Design a pointer for a small dial gauge whose drive is very weak: its out-of-balance moment must stay below 0.00015 N mm in any position.

Heights are from the dial's white face. The pointer's back sits at 1.0 mm on a hub with a 2.3 mm neck. A 4.1 mm flange lies in front of it, and the neck's end is staked over behind. Two screw heads on the dial stand 0.5 mm high. The window's inner face is at 2.1 mm in the middle and falls to 1.4 mm at 10.4 mm from the axis.

The scale's short ticks run from 8.1 to 9.2 mm radius and are 1.27 mm apart at their inner ends. The dial has a 4.8 mm centre hole that should not show. 3,000 a year, without press tooling.

Little mass is the first answer to a weak drive, so it is 0.3 mm aluminium, laser cut, tumbled and painted dark against the white dial. It clears the screw heads by 0.5 mm and stays under the window.

The arm tapers from 1.3 mm to a round 0.7 mm tip at 8.4 mm. The tip reaches into the ticks but is narrower than their spacing. A 5.2 mm disc in the middle covers the dial's 4.8 mm hole.

Arm and disc alone would be about 0.022 g mm out of balance, or 0.0002 N mm, which is too much. A tail that widens from 2.4 to 3.5 mm and ends at 4.1 mm radius brings it down to about 0.009 g mm, or 0.00009 N mm. Widening it outward puts the metal where it balances most. The centre hole is 2.3 mm, to fit the hub's neck.

The part in build123d (millimetres):

```python
"""Pointer. Its back is at z = 0, which is 1.0 mm in front of the dial's white face; z points to the window."""

from build123d import *

POINTER_T, POINTER_EYE, POINTER_R, ROOT_W, TIP_W = 0.3, 5.2, 8.4, 1.3, 0.7
TAIL_R, TAIL_ROOT_W, TAIL_W = 4.1, 2.4, 3.5
HUB_NECK = 2.3

tip = POINTER_R - TIP_W / 2
with BuildPart() as pointer:
    with BuildSketch():
        Polygon((0, TAIL_ROOT_W / 2), (-TAIL_R, TAIL_W / 2), (-TAIL_R, -TAIL_W / 2), (0, -TAIL_ROOT_W / 2), align=None)
        Circle(TAIL_R, mode=Mode.INTERSECT)
        Circle(POINTER_EYE / 2)
        Polygon((0, -ROOT_W / 2), (tip, -TIP_W / 2), (tip, TIP_W / 2), (0, ROOT_W / 2), align=None)
        with Locations((tip, 0)):
            Circle(TIP_W / 2)
        Circle(HUB_NECK / 2, mode=Mode.SUBTRACT)
    extrude(amount=POINTER_T)

result = pointer.part
```
